Two of these shafts work in each robot wrist. Each carries a bevel gear at one end and a spur gear at the other, with two roller bearings between them. Distances are from the bevel gear's cone apex.
- Bevel gear: 17 mm bore, 5 mm keyway, back at 43 mm; it has its own set screw. The shaft must not reach closer than 22 mm.
- Bearings NJ 203, 17 × 40 × 12 mm, at 44 to 56 and 82 to 94 mm, with 1 mm shims outside them.
- Spur gear: 17 mm bore, 5 mm keyway, from 95 to 114 mm. It has no screw of its own and must come off from outside. A cover leaves room up to 120 mm.
- Torque 15.8 Nm rated, 36 Nm peak, reversing, up to 1,800 rpm in oil.
- 900 a year.

All four mating parts have a 17 mm bore, so the shaft is 17 mm at both ends with one 21 mm collar between the bearings, from 56 to 82 mm. The collar sets their distance, and each end can then be loaded from its own side.

Two keyways take 5 × 5 × 18 keys. At peak torque a key carries 36 / 0.0085 = 4.2 kN, about 160 MPa on its flank. The plain shaft sees 37 MPa of shear, which leaves ample strength for the bending from the gears.

The spur gear is held by a circlip. Its groove leaves 0.2 mm of end play beyond the gear at 114 mm, and the shaft runs on to 117 so that there is metal behind the groove.

It is turned from quenched and tempered 42CrMo4 bar and ground at both ends. No surface needs hardening, because the rollers run on the bearings' own rings.

The part in OpenSCAD (millimetres):

```openscad
// Cross shaft.

$fn = 96;

SNUG = 0.012;
KEY_WIDE = 5;  // DIN 6885
KEY_LONG = 18;
KEY_DEEP = 3;  // in the shaft
CIRCLIP_ROOT = 16.2;  // DIN 471 for a 17 mm shaft: its groove's diameter and width, and its thickness
CIRCLIP_GROOVE = 1.1;
CIRCLIP_THICK = 1;

END_PLAY = 0.2;
SMALL_MITRE_BORE = 17;
SMALL_MITRE_BACK = 43;
TRANSFER_WIDE = 19;
TRANSFER_AT = 95;
TRANSFER_FACE = TRANSFER_AT + TRANSFER_WIDE;  // the spur gear's outer face
SHAFT_TIP = 3;  // how far the shaft stands out beyond it for the circlip
CROSS_BEARING_WIDE = 12;  // NJ203
CROSS_COLLAR = [SMALL_MITRE_BACK + 1 + CROSS_BEARING_WIDE, TRANSFER_AT - 1 - CROSS_BEARING_WIDE];  // between the two bearings
COLLAR_D = 21;
SMALL_SEAT = SMALL_MITRE_BORE + SNUG;
SHAFT_START = 22;
SHAFT_END = TRANSFER_FACE + SHAFT_TIP;
CHAMFER = 0.5;
CROSS_KEYS = [33, 104.5];  // places along the shaft


// Four corners of the shaft's profile: the groove for a circlip that stands just clear of a face.
function circlip_seat(d, face) =
    let (wall = face + END_PLAY + CIRCLIP_THICK)
    [
        [d / 2, wall - CIRCLIP_GROOVE],
        [CIRCLIP_ROOT / 2, wall - CIRCLIP_GROOVE],
        [CIRCLIP_ROOT / 2, wall],
        [d / 2, wall]
    ];


module half_section() {
    r = SMALL_SEAT / 2;
    polygon(concat(
        [
            [0, SHAFT_START],
            [r - CHAMFER, SHAFT_START],
            [r, SHAFT_START + CHAMFER],
            [r, CROSS_COLLAR[0]],
            [COLLAR_D / 2, CROSS_COLLAR[0]],
            [COLLAR_D / 2, CROSS_COLLAR[1]],
            [r, CROSS_COLLAR[1]]
        ],
        circlip_seat(SMALL_SEAT, TRANSFER_FACE),
        [
            [r, SHAFT_END - CHAMFER],
            [r - CHAMFER, SHAFT_END],
            [0, SHAFT_END]
        ]
    ));
}


module key_shape(width, long, high) {
    linear_extrude(high)
        hull()
            for (side = [-1, 1])
                translate([side * (long - width) / 2, 0])
                    circle(d = width);
}


// The keyways' floors look toward +x.
module shaft_keyways() {
    for (z = CROSS_KEYS)
        translate([SMALL_MITRE_BORE / 2 - KEY_DEEP, 0, z])
            rotate([0, 90, 0])
                key_shape(KEY_WIDE, KEY_LONG, KEY_WIDE);
}


module cross_shaft() {
    difference() {
        rotate_extrude() half_section();
        shaft_keyways();
    }
}


cross_shaft();
```
